Frame of a piezo stage. It guides a table along y and enlarges four stacks' stroke. Datum: centre of the underside, z up.
- Table travel ±0.12 mm, stops at ±0.2 mm; 100 N on the table.
- Stacks 5 × 5.5 × 22 mm, 33 µm stroke, in two opposed pairs. Each pair with packing is 24.39 mm long and needs 1400 N preload.
- Room: 52 mm square, corners cut 5 mm, 14.8 mm high.
- Base plate, from below: M3 at (21, ±21), (14, ±22); 2 mm dowels (23, ±16). Table, from above: the same at −x.
- Stop pins, 3 mm, from above: (22.3, ±16).
- Keep clear: 3 mm at the centre, 6 mm at (±16, ±16), and pins 1.6 mm deep at (±16, 0), (0, ±16).
- Right face: flush cover 22 × 2.1 mm; behind it a wiring board 12.7 × 11 × 0.8 mm from y −4.5 to 8.2, 3 mm lead sleeve at z 7.4, M1.6 screws at y −6.3, z 3.8 and 11.
- 100 a year; no wire eroder.

The stroke must grow about sevenfold without play, so levers, guide and seats are all one piece with solid hinges. Each lever spans 35.7 mm between the bars, and its stacks push 4 to 4.25 mm inside its hinges: 8.7 by geometry, and about 7.3 after stretch.

Preload alone puts 1400 / (0.5 × 14.8) = 190 MPa in the 0.5 mm web behind each seat on the moving bar, and I estimate 450 MPa over the stroke. I mill 420 plate already at 40 HRC, with 1000 MPa yield, because later hardening would move the hinges. Without an eroder, the lever hinges are webs between reamed holes. The guide webs are 0.4 mm, left by 1.6 mm notches in the front and rear walls.

The seat gap is 24.34 mm, 0.045 mm under the pack, so the frame is the preload spring. Ledges 0.6 mm high carry the packs. The moving bar's ends are thinned to a 4.5 mm shelf to save moving mass. A blind bay 5.5 mm deep takes the wiring.

The part in CadQuery (millimetres):

```python
"""Flexure body. One piece: fixed bar (+x), moving bar (-x), two guide arms, two levers and four seats.

Each lever is hinged to both bars. Its stacks push from the moving bar on a line just inside those hinges, and so swing it:
the rear pair drives the table to the front (-y), the front pair to the rear.
33 um of stack gives 241 um. Held by its whole underside the stage has 1.2 N/um and 710 Hz, on its two bolts alone 1.13 N/um and 680 Hz.
The hinges see 450 MPa over the stroke, and 900 MPa with the table forced onto the opposite stop, where the packs are still pressed."""

import math
import cadquery as cq

WIDTH = 52
HEIGHT = 22
CORNER = 5
PLATE, GAP = 3.2, 0.4
HALF = WIDTH / 2
BODY_Z = PLATE + GAP
BODY_H = HEIGHT - 2 * BODY_Z
MID_Z = HEIGHT / 2
EDGE_DISTANCE = 1.5  # diameters, from a plate's dowel to its bar's outer side
PITCH = 16
M3, M2, M1_6 = 3, 2, 1.6
TAP_DRILL = {M3: 2.5, M2: 1.6, M1_6: 1.25}
BASE_SCREWS = [(21, -21), (14, -22), (14, 22), (21, 21)]
TABLE_SCREWS = [(-x, y) for x, y in BASE_SCREWS]
M3_TAPPED, M3_DRILLED = 6.5, 8
DOWEL_D = 2
DOWEL_L = 6
DOWEL_OUT = 1.8
REAM_STOCK = 0.2
REAM_RUNOUT = 0.5
MOUTH = 0.2
BASE_DOWELS = [(HALF - EDGE_DISTANCE * DOWEL_D, side * PITCH) for side in (-1, 1)]
TABLE_DOWELS = [(-x, y) for x, y in BASE_DOWELS]
STOP_D = 3
STOP_L = 8
STOP_OUT = 2.2
STOP_PRESS = 0.01  # the seats of these m6 pins are reamed under size, so that they hold with the stage any way up
STOP_PINS = [(22.3, side * PITCH) for side in (-1, 1)]
NOTCH_X, NOTCH_L = 14.3, 3
GUIDE_WEB, ARM = 0.4, 1.3
NOTCH_W, NECK_L, NECK_ANGLE = 1.6, 3.5, 20
NOTCH_Y = HALF - GUIDE_WEB - NOTCH_W / 2
BLOCK_X, PASSAGE_R = 11.5, 3.3  # corner blocks
SHELF_H, SHELF_Y = 4.5, 15  # the moving bar's ends are only a shelf for the table's screws and dowels, full width from this y
SKIRT, SKIRT_Y, SKIRT_R = 1, (11, 24.4), 1.7  # and the outer wall below it
STACK_W = 5
STACK_L = 22
STACK_Y = 4.3
LEDGE_H, LEDGE_Y, HEEL_LEDGE, KNEE_LEDGE = 0.6, 5.4, 0.5, 1.4  # each pack stands on a ledge of both its seats
SHIM, FOIL, SHIM_H = 0.5, 0.1, BODY_H - 2 * LEDGE_H  # the shim is ground to suit a matched pair of stacks
WEDGE_L, WEDGE_TIP, WEDGE_TAPER = 13, 0.4, 1 / 14  # one wedge is part of the pack, and the other is pressed in behind it
WEDGE_DROP = (SHIM_H - WEDGE_L) / 2
WEDGE_PAIR = 2 * WEDGE_TIP + WEDGE_TAPER * (WEDGE_L - 2 * WEDGE_DROP)
PRELOAD = 0.045  # the wedges spread the seats by this much: 1400 N, 25 MPa
SLOT, PIVOT_WEB, KNEE_WEB, HEEL_WEB, TIP_WEB = 2.2, 0.4, 0.8, 0.5, 0.5  # each hinge is the web between two reamed holes
SLOT_R = SLOT / 2
SHORT_ARM, TIP_ARM, LONG_ARM = 4.25, 4, 35.7  # net ratio 7.3; the shorter arm at the tip cancels the table's yaw
PIVOT_Y, TIP_Y = STACK_Y + SHORT_ARM, STACK_Y + TIP_ARM
HEEL_SEAT, KNEE_SEAT, SEAT_EDGE, SEAT_RELIEF = 2.2, 1.5, 6, 1.4
HEEL_BEND = (1.3, 5.8)  # where the slot past the heel's seat turns outward: from the hinge, from the middle
LEVER_BELLY, LEVER_ENDS = 7.2, (11, 12)
LEVER_BACK = [(-14, 12.4), (-2, 19.2), (8.5, 19.2)]
LEVER_WINDOW, WINDOW_R = [(-10.5, 11.2), (-1, 10.8), (0, PITCH)], 1.8  # corner centres; it lightens the lever and clears the pin hole
TIP_X = -21  # lever to moving bar, and beside it the heel: seat to moving bar
PIVOT_X = TIP_X + LONG_ARM  # lever to fixed bar
SEAT_SPAN = SHIM + STACK_L + 2 * FOIL + WEDGE_PAIR - PRELOAD
HEEL_FACE = TIP_X + SLOT_R + HEEL_SEAT
KNEE_FACE = HEEL_FACE + SEAT_SPAN
KNEE_X = KNEE_FACE + KNEE_SEAT + SLOT_R  # seat to lever
EYE_D = TIP_ARM - (HEEL_WEB + TIP_WEB) / 2  # one hole forms a side of both heel and tip
EYE_Y = STACK_Y + (HEEL_WEB + EYE_D) / 2
INNER_HOLES = [(x, y - (web + SLOT) / 2) for x, y, web in ((PIVOT_X, PIVOT_Y, PIVOT_WEB), (KNEE_X, STACK_Y, KNEE_WEB), (TIP_X, STACK_Y, HEEL_WEB))]
OUTER_HOLES = [(x, y + (web + SLOT) / 2) for x, y, web in ((PIVOT_X, PIVOT_Y, PIVOT_WEB), (KNEE_X, STACK_Y, KNEE_WEB), (TIP_X, TIP_Y, TIP_WEB))]
PIN_RELIEF_D, PIN_RELIEF = 3.6, 1.6  # a pin through either plate at (16, 0) ends on the fixed bar, 1.6 deep in this part and clear of the leads
PANEL_W, PANEL_T, PANEL_DEPTH, PANEL_R = 22, 0.4, 2.1, 1.2
PANEL_X = HALF - PANEL_DEPTH
BAY_W, BAY_H, BAY_R, BAY_DEPTH, PANEL_PLAY = 16.6, 11.2, 1.7, 5.5, 0.4  # the wiring bay is a blind pocket, and the panel lies on its rim
BAY_X = PANEL_X - BAY_DEPTH
WIRE_HOLE_D = 3
STUD_Y = -6.3
EARTH_Z = 14.6
ANCHOR_Z = 7.4  # this, EARTH_Z and MID_Z count from the stage's underside, BODY_Z below this part's


def reamed_hole(d, depth):
    """A blind reamed hole with a lead-in, from z = 0 downward."""
    r, core = d / 2, round(d - REAM_STOCK, 1) / 2
    bottom = -depth - REAM_RUNOUT
    return (
        cq.Workplane("XZ")
        .polyline([(0, 0), (r + MOUTH, 0), (r, -MOUTH), (r, -depth), (core, -depth), (core, bottom), (0, bottom)])
        .close()
        .revolve(360, (0, 0, 0), (0, 1, 0))
    )


def slot_through(*points):
    """A slot of the hinge holes' width, from point to point."""
    slot = cq.Workplane()
    for (x0, y0), (x1, y1) in zip(points, points[1:]):
        length, angle = math.hypot(x1 - x0, y1 - y0), math.degrees(math.atan2(y1 - y0, x1 - x0))
        slot = slot.moveTo((x0 + x1) / 2, (y0 + y1) / 2).slot2D(length + SLOT, SLOT, angle).extrude(BODY_H)
    return slot


def seat_slots():
    """The centre lines of the slots that free the rear seats: at 45 degrees past each seat, then on beside the pack."""
    knee, heel, outer = OUTER_HOLES[1], (TIP_X + HEEL_BEND[0], HEEL_BEND[1]), SEAT_EDGE + SLOT_R
    return [[knee, (knee[0] - (outer - knee[1]), outer), (KNEE_FACE - SEAT_RELIEF, outer)],
            [heel, (heel[0] + (outer - heel[1]), outer), (HEEL_FACE + SEAT_RELIEF, outer)]]


def drive_window():
    """The room for the stacks, with the slots that free their seats and the levers' inner sides."""
    inner = STACK_Y - STACK_W / 2
    window = (
        cq.Workplane()
        .moveTo(HEEL_FACE, 0).rect(SEAT_SPAN, 2 * LEVER_BELLY, centered=(False, True)).extrude(BODY_H)
        # the channel clears the aperture and a pin hole, and carries the leads
        .moveTo(TIP_X, 0).rect(LONG_ARM, 2 * inner, centered=(False, True)).extrude(BODY_H)
    )
    for x, y in INNER_HOLES:
        window = window.moveTo(x, 0).slot2D(2 * y + SLOT, SLOT, 90).extrude(BODY_H)
    rear = cq.Workplane().moveTo(TIP_X, EYE_Y).circle(EYE_D / 2).extrude(BODY_H)
    for line in seat_slots():
        rear = rear.union(slot_through(*line))
    return window.union(rear).union(rear.mirror("XZ"))


def guide_notches():
    """The two hinges of the rear guide arm, each with the neck that leads to it."""
    angle = math.radians(NECK_ANGLE)
    neck_x = NOTCH_X - (NOTCH_L - NOTCH_W) / 2 - NECK_L / 2 * math.cos(angle)
    neck_y = NOTCH_Y - NECK_L / 2 * math.sin(angle)
    notch = (
        cq.Workplane()
        .moveTo(NOTCH_X, NOTCH_Y).slot2D(NOTCH_L, NOTCH_W).extrude(BODY_H)
        .moveTo(neck_x, neck_y).slot2D(NECK_L + NOTCH_W, NOTCH_W, NECK_ANGLE).extrude(BODY_H)
    )
    return notch.union(notch.mirror("YZ"))


def guide_window():
    """The room between the rear lever and the rear guide arm, and the lever's own window."""
    (_, pivot), _, (_, tip) = OUTER_HOLES
    block, arm = PITCH + PASSAGE_R, HALF - ARM
    window = (
        cq.Workplane()
        .moveTo(PIVOT_X - SLOT_R, pivot)
        .threePointArc((PIVOT_X, pivot - SLOT_R), (PIVOT_X + SLOT_R, pivot))
        .lineTo(PIVOT_X + SLOT_R, PITCH - PASSAGE_R)
        .lineTo(PITCH, PITCH - PASSAGE_R)
        .threePointArc((block, PITCH), (PITCH, block))
        .lineTo(BLOCK_X, block)
        .lineTo(BLOCK_X, arm)
        .lineTo(-BLOCK_X, arm)
        .lineTo(-BLOCK_X, block)
        .lineTo(-block, block)
        .lineTo(-block, SHELF_Y)
        .lineTo(TIP_X - SLOT_R, LEVER_ENDS[1])
        .lineTo(TIP_X - SLOT_R, tip)
        .threePointArc((TIP_X, tip - SLOT_R), (TIP_X + SLOT_R, tip))
        .lineTo(TIP_X + SLOT_R, LEVER_ENDS[0])
        .lineTo(*LEVER_BACK[0])
        .lineTo(*LEVER_BACK[1])
        .lineTo(*LEVER_BACK[2])
        .lineTo(PIVOT_X - SLOT_R, LEVER_ENDS[1])
        .close()
        .extrude(BODY_H)
        .edges(cq.selectors.NearestToPointSelector((-block, block, BODY_H / 2))).fillet(PASSAGE_R)
        .edges(cq.selectors.NearestToPointSelector((TIP_X - SLOT_R, LEVER_ENDS[1], BODY_H / 2))).fillet(SLOT_R)
    )
    lever_window = cq.Workplane().polyline(LEVER_WINDOW).close().offset2D(WINDOW_R).extrude(BODY_H)
    return window.union(guide_notches()).union(lever_window)


def skirt_pocket():
    """Under the rear shelf of the moving bar."""
    wall, bevel = SKIRT - HALF, 2 * HALF - CORNER - SKIRT * math.sqrt(2)
    front, rear = SKIRT_Y
    depth = BODY_H - SHELF_H
    rounded = [(rear - bevel, rear), (wall, bevel + wall), (wall, front)]
    sharp = [(TIP_X, front), (-PITCH, PITCH - 1), (1 - BLOCK_X, PITCH + 1), (1 - BLOCK_X, rear)]
    pocket = cq.Workplane().polyline(rounded + sharp).close().extrude(depth)
    for x, y in rounded:
        pocket = pocket.edges(cq.selectors.NearestToPointSelector((x, y, depth / 2))).fillet(SKIRT_R)
    return pocket


body = cq.Workplane().box(WIDTH, WIDTH, BODY_H, centered=(True, True, False)).edges("|Z").chamfer(CORNER)
body = body.cut(
    cq.Workplane(origin=(HALF, 0, 0))
    .box(2 * PANEL_DEPTH, PANEL_W + PANEL_PLAY, BODY_H, centered=(True, True, False))
    .edges("|Z").fillet(PANEL_R + PANEL_T)
)
for window in (drive_window(), guide_window(), guide_window().mirror("XZ")):
    body = body.cut(window)
for pocket in (skirt_pocket(), skirt_pocket().mirror("XZ")):
    body = body.cut(pocket)

inner = STACK_Y - STACK_W / 2
for x, ledge in ((HEEL_FACE + HEEL_LEDGE / 2, HEEL_LEDGE), (KNEE_FACE - KNEE_LEDGE / 2, KNEE_LEDGE)):
    body = body.union(
        cq.Workplane()
        .pushPoints([(x, side * (LEDGE_Y + inner) / 2) for side in (-1, 1)])
        .box(ledge, LEDGE_Y - inner, LEDGE_H, centered=(True, True, False))
    )

for z in (0, BODY_H):
    body = body.cut(cq.Workplane(origin=(PITCH, 0, z)).circle(PIN_RELIEF_D / 2).extrude(PIN_RELIEF, both=True))

body = body.cut(cq.Workplane().pushPoints(TABLE_SCREWS).circle(M3 / 2).extrude(BODY_H))
for d, depth in ((M3, M3_TAPPED), (TAP_DRILL[M3], M3_DRILLED)):
    body = body.cut(cq.Workplane().pushPoints(BASE_SCREWS).circle(d / 2).extrude(depth))

dowel_hole = reamed_hole(DOWEL_D, DOWEL_L - DOWEL_OUT)
for x, y in TABLE_DOWELS:
    body = body.cut(dowel_hole.translate((x, y, BODY_H)))
for x, y in BASE_DOWELS:
    body = body.cut(dowel_hole.rotate((0, 0, 0), (1, 0, 0), 180).translate((x, y, 0)))
stop_hole = reamed_hole(STOP_D - STOP_PRESS, STOP_L - STOP_OUT)
for x, y in STOP_PINS:
    body = body.cut(stop_hole.translate((x, y, BODY_H)))

floor = cq.Workplane("YZ", origin=(BAY_X, 0, BODY_H / 2))
body = body.cut(floor.rect(BAY_W, BAY_H).extrude(BAY_DEPTH).edges("|X").fillet(BAY_R))
body = body.cut(floor.circle(WIRE_HOLE_D / 2).extrude(PIVOT_X - BAY_X))
body = body.cut(
    floor.pushPoints([(STUD_Y, EARTH_Z - MID_Z), (STUD_Y, ANCHOR_Z - MID_Z)])
    .circle(M1_6 / 2)
    .extrude(PIVOT_X - BAY_X)
)

result = body
```
